In a small air cylinder, two of the screws that hold the front cap also guide a sliding rod each. 10,000 a year. Datum: the underside of the head, z = 0, with the head toward +z.

- The head sits in a recess 9.5 mm wide and 5.5 mm deep and must not stand out.
- The shank passes 7 mm of cap through a 7.4 mm hole, then enters an M7 x 1 thread 9.5 mm deep; a 6 mm hole follows.
- A 4 mm ground rod slides 20 mm right through the screw, in a bought PTFE-lined bush 4 x 5.5 x 6 mm. The rod has a 6 mm collar that can dip 0.4 mm into the head at the end of a hard stroke.
- Axial load 118 N besides tightening; side load 4 N at the bush.
- Six more screws with the same thread hold the caps, without a rod. Their recesses are as deep, but two of them are only 9.2 mm wide.
- Indoor air, at times damp.

Eight screws per cylinder share one outline, 40,000 a year, so I head and thread-roll one blank in 304 stainless and only bore this pair differently.

The head is 9 mm across and 5.5 mm high, with a 6 mm twelve-point socket 3.5 mm deep. The socket's mouth opens to 7.1 mm, which lets the rod's collar dip in. The shank is 14.5 mm long, so 7.5 mm hold in the barrel.

The bush is pressed into a 5.5 mm bore from the socket's floor, from z = 2 to −4. There the shank is plain and still has 0.75 mm of wall; the M7 thread begins only at −5.5. Beyond the bush a 4.3 mm hole clears the rod. The weakest section is the thread's root, about 5.8 mm outside and 4.3 mm inside: 118 N / 11.9 mm² = 10 MPa, so nearly all its strength is free for tightening.

The model, in build123d:

```python
"""Guide screw."""

from build123d import *

EDGE = 0.3
RELIEF_L = 5.5
COLLAR_HEAD_D, COLLAR_HEAD_CHAMFER = 9, 0.6
COLLAR_SOCKET, COLLAR_SOCKET_L, COLLAR_MOUTH = 6, 3.5, 7.1
COLLAR_D = 7
COLLAR_PITCH = 1
COLLAR_L = 14.5
COLLAR_BORE = 4.3
GUIDE_BUSH_D, GUIDE_BUSH_L = 5.5, 6
UP = (Align.CENTER, Align.CENTER, Align.MIN)
DOWN = (Align.CENTER, Align.CENTER, Align.MAX)


def half_section(points):
    """Half of a round piece's section, from (diameter, z) pairs."""
    with BuildSketch(Plane.XZ) as sketch:
        Polygon(*[(d / 2, z) for d, z in points], align=None)
    return sketch.sketch


def lead_in(d, z, size, way):
    """Half section of the chamfer at the mouth of a hole that runs from z the given way."""
    return half_section([(0, z), (d + 2 * size, z), (d, z + way * size), (0, z + way * size)])


def twelve_point():
    """The screw's socket: two hexagons, 30 degrees apart."""
    with BuildSketch() as sketch:
        for angle in (0, 30):
            RegularPolygon(COLLAR_SOCKET / 2, 6, major_radius=False, rotation=angle)
    return sketch.sketch


def collar_blank():
    with BuildPart() as screw:
        Cylinder(COLLAR_HEAD_D / 2, RELIEF_L, align=UP)
        chamfer(screw.edges().sort_by(Axis.Z)[-1], COLLAR_HEAD_CHAMFER)
        Cylinder(COLLAR_D / 2, COLLAR_L, align=DOWN)
        chamfer(screw.edges().sort_by(Axis.Z)[0], COLLAR_PITCH * 0.6)
        extrude(Plane.XY.offset(RELIEF_L) * twelve_point(), -COLLAR_SOCKET_L, mode=Mode.SUBTRACT)
        revolve(lead_in(COLLAR_SOCKET, RELIEF_L, (COLLAR_MOUTH - COLLAR_SOCKET) / 2, -1), Axis.Z, mode=Mode.SUBTRACT)
    return screw.part


floor = RELIEF_L - COLLAR_SOCKET_L
with BuildPart() as screw:
    add(collar_blank())
    with Locations((0, 0, floor)):
        CounterSinkHole(GUIDE_BUSH_D / 2, GUIDE_BUSH_D / 2 + EDGE, GUIDE_BUSH_L, 90)
        Hole(COLLAR_BORE / 2, floor + COLLAR_L)

result = screw.part
```
